People beside a tracked undercarriage must see which way is forward, even after stones have scraped the paint off. One marker goes on the outboard wall of each front fork.

- The wall is flat, steel and vertical. Measured from the sprocket axle and the ground, its free area runs from x = 1,650 to 2,010 and from z = 165 to 344.
- A roller bolt with a 30 mm washer sits at x = 1,682, z = 136 and must stay reachable.
- The same part serves the left and the right track.
- It carries no machine load, but stones and mud rub along it.
- It gets the frame's paint, in one colour.
- 240 a year.

With one colour and worn paint, the mark has to be in the shape. I cut four chevrons right through a 6 mm S355 plate, so each shows as a recess 6 mm deep against the wall. S355 welds to the fork without trouble, and the laser cuts outline and windows in one run.

The plate is 345 x 146 mm and fills most of the free wall. Each chevron is 110 mm high with an 18 mm stroke, which is 24 mm measured lengthwise. They repeat every 70 mm, which leaves 35 mm of steel between them, square to the arms. At least 18 mm remains round the edge for the weld.

The pattern is symmetrical about its long axis, so the plate points forward on either track. The outer corners have a 22 mm radius, and the cut edges are broken by 0.25 mm for hands.

CAD program (build123d, mm):

```python
"""Chevron plate. The origin is the middle of its rear edge, 1660 mm ahead of the sprocket axle and 265 mm above the ground; x points forward and y up."""

import math
from build123d import *

def tan(degrees):
    return math.tan(math.radians(degrees))


EDGE_BREAK = 0.25  # on cut edges that a hand meets
CHEVRON_PLATE = (345, 146, 22)
CHEVRON_T = 6
CHEVRON_TIPS, CHEVRON_BACK, CHEVRON_HALF, CHEVRON_W = [104 + 70 * k for k in range(4)], 48, 55, 24


def path(corners, closed=True):
    """Lines and arcs (start, end, point on the arc or None) through corners (x, y); a third number rounds the corner, or chamfers it if negative."""
    cuts = []
    for k, (x, y, *size) in enumerate(corners):
        here = Vector(x, y)
        if not size or not size[0] or not closed and k in (0, len(corners) - 1):
            cuts.append((here, here, None))
            continue
        back, on = ((Vector(*corners[j % len(corners)][:2]) - here).normalized() for j in (k - 1, k + 1))
        half = math.acos(back.dot(on)) / 2
        leg = size[0] / math.tan(half) if size[0] > 0 else -size[0]
        crown = here + (back + on).normalized() * size[0] * (1 / math.sin(half) - 1) if size[0] > 0 else None
        cuts.append((here + back * leg, here + on * leg, crown))
    steps = []
    for k, cut in enumerate(cuts):
        steps.append(cut)
        if closed or k < len(cuts) - 1:
            steps.append((cut[1], cuts[(k + 1) % len(cuts)][0], None))
    return [step for step in steps if (step[0] - step[1]).length > 1e-6]


def sketch_of(steps, plane=Plane.XY):
    with BuildSketch() as sketch:
        with BuildLine():
            add([Edge.make_line(a, b) if crown is None else Edge.make_three_point_arc(a, crown, b) for a, b, crown in steps])
        make_face()
    face = sketch.sketch.face()
    return plane * (face if face.normal_at().Z > 0 else -face)


def outline(corners, plane=Plane.XY):
    return sketch_of(path(corners), plane)


def rounded_box(width, height, radius, x=0, y=0):
    return [(x + a * width / 2, y + b * height / 2, radius) for a, b in ((-1, -1), (1, -1), (1, 1), (-1, 1))]


def tap_drill(hole):
    return round(hole.d - hole.pitch + 0.01, 1)


def drill(holes):
    for hole in holes:
        r = (tap_drill(hole) if hole.pitch and hole.thread < hole.depth else hole.d) / 2
        wall = [(hole.d / 2, 0), (hole.d / 2, hole.thread), (r, hole.thread)] if r < hole.d / 2 else [(r, 0)]
        place = Plane(hole.at, z_dir=hole.along)
        tool = [(0, -0.001), (hole.d / 2, -0.001), *wall[1:], (r, hole.depth), (0, hole.depth + (0 if hole.flat else r / tan(59)))]
        revolve(outline(tool, Plane(hole.at, place.x_dir, -place.y_dir)), axis=Axis(hole.at, hole.along), mode=Mode.SUBTRACT)


def break_edges(piece, thickness):
    """Chamfers the cut edges on both sides of the plate that is being built."""
    def is_square(edge):
        a, b = (face.normal_at(edge @ 0.5) for face in piece.faces() if any(edge.is_same(other) for other in face.edges()))
        return abs(a.dot(b)) < 0.01

    chamfer([edge for edge in piece.edges() if abs(edge.length - thickness) > 0.01 and is_square(edge)], EDGE_BREAK)


CHEVRON_OUTLINE = rounded_box(*CHEVRON_PLATE, CHEVRON_PLATE[0] / 2)
CHEVRONS = [[(tip, 0, 2), (tip - CHEVRON_BACK, CHEVRON_HALF, 2), (tip - CHEVRON_BACK - CHEVRON_W, CHEVRON_HALF, 2), (tip - CHEVRON_W, 0, 2),
             (tip - CHEVRON_BACK - CHEVRON_W, -CHEVRON_HALF, 2), (tip - CHEVRON_BACK, -CHEVRON_HALF, 2)] for tip in CHEVRON_TIPS]
corners = CHEVRON_OUTLINE
thickness = CHEVRON_T
windows = CHEVRONS
holes = ()
brushed = True

with BuildPart() as piece:
    extrude(outline(corners), thickness)
    for window in windows:
        extrude(outline(window), thickness, mode=Mode.SUBTRACT)
    drill(holes)
    if brushed:
        break_edges(piece, thickness)

result = piece.part
```
